A gel lies on glass 88 mm above the bench, in the middle of a dark chamber 331 mm wide, and is lit from both side walls by LED boards of 160 x 20 x 1.6 mm, each with a 4 mm filter frame on top and holes 116 mm apart. Each board needs a holder that aims it at the middle of the glass and fits M4 studs in the wall, 140 mm apart and 116 mm above the bench. A shelf support overhead begins at 159 mm and reaches 49 mm from the wall; lamp and holder together must stay below it and within 50 mm of the wall, and take a 30 N knock from a hand; 1,200 a year.

Aim comes first: the face leans 17° from upright, so that its axis crosses the chamber's centreline within 10 mm of the glass. It ends at 157 mm, just under the shelf support, which then hides the LEDs from a camera overhead.

From the wall flange the sheet steps out 19 mm before it turns up into the face. That leaves room behind the board for screw ends and wires. With board and filter the lamp reaches about 33 mm from the wall, inside the 50 mm allowed. Flaps close most of each end of the space behind the board; above the step a gap stays open, about 4 mm high at the face and 10 mm at the wall.

I make it from 1.5 mm DC01 steel, laser cut, bent and powder coated black. A 30 N knock on the top edge acts at most 43 mm from the fold at the wall and gives 30 x 43/(164 x 1.5²/6) = 21 MPa.

Holes of 4.5 mm in the flange fit over the M4 studs, and 4.2 mm holes in the face take clinch nuts for the board.

The part in CadQuery (millimetres):

```python
"""Lower hood."""

from math import hypot
import cadquery as cq

M4_CLEAR = 4.5
CLINCH_M3 = 4.2
T = 1.5
HOOD_LONG = 170
LAMP_PITCH = 116
LOWER_HOOD = [(T / 2, 110), (T / 2, 125), (19, 125), (29, 157)]

# The middle of the hood's sloping face
(u0, z0), (u1, z1) = LOWER_HOOD[2:]
rise, run = z1 - z0, u1 - u0
wide = hypot(run, rise)
middle = (0, (u0 + u1) / 2, (z0 + z1) / 2)
face = cq.Plane(origin=middle, xDir=(1, 0, 0), normal=(0, rise, -run))
across = cq.Plane(origin=middle, xDir=(1, 0, 0), normal=(0, run, rise))

# Sloping face with its two end cheeks, bent at an inner radius of one thickness
inside = (
    cq.Workplane("XY", origin=(0, -40, 0))
    .box(HOOD_LONG - 2 * T, 40 - T / 2, wide, centered=(True, False, True))
    .edges("|Z and >Y")
    .fillet(T)
)
channel = (
    cq.Workplane("XY", origin=(0, -40, 0))
    .box(HOOD_LONG, 40 + T / 2, wide - 10, centered=(True, False, True))
    .edges("|Z and >Y")
    .fillet(2 * T)
    .cut(inside)
)
limits = cq.Workplane("XY", origin=(0, 1, z0 + T)).box(
    2 * HOOD_LONG, 49, z1 - z0 - T, centered=(True, False, False)
)
cheeks = cq.Workplane(obj=channel.val().moved(across.location)).intersect(limits)

# Sheet along the section's centre line
miter = T / 2 * rise / (wide + run)
du, dz = T / 2 * rise / wide, T / 2 * run / wide
foot = LOWER_HOOD[0][1]
top, under = z0 + T / 2, z0 - T / 2
nearest = cq.selectors.NearestToPointSelector
sheet = (
    cq.Workplane("YZ")
    .polyline([
        (0, foot),
        (0, top),
        (u0 - miter, top),
        (u1 - du, z1 + dz),
        (u1 + du, z1 - dz),
        (u0 + miter, under),
        (T, under),
        (T, foot),
    ])
    .close()
    .extrude(HOOD_LONG / 2 - T / 2 - 2.25, both=True)
)
sheet = (
    sheet.edges("|X")
    .edges(nearest((0, 0, top)) + nearest((0, u0 + miter, under)))
    .fillet(2 * T)
)
sheet = (
    sheet.edges("|X")
    .edges(nearest((0, T, under)) + nearest((0, u0 - miter, top)))
    .fillet(T)
)

# Holes for the lamps and for the hood's studs
lamp_holes = (
    cq.Workplane(face)
    .pushPoints([(-LAMP_PITCH / 2, 0), (LAMP_PITCH / 2, 0)])
    .circle(CLINCH_M3 / 2)
    .extrude(T, both=True)
)
stud_holes = (
    cq.Workplane("XZ")
    .pushPoints([(-70, 116), (70, 116)])
    .circle(M4_CLEAR / 2)
    .extrude(2 * T, both=True)
)

result = cheeks.union(sheet).cut(lamp_holes).cut(stud_holes)
```
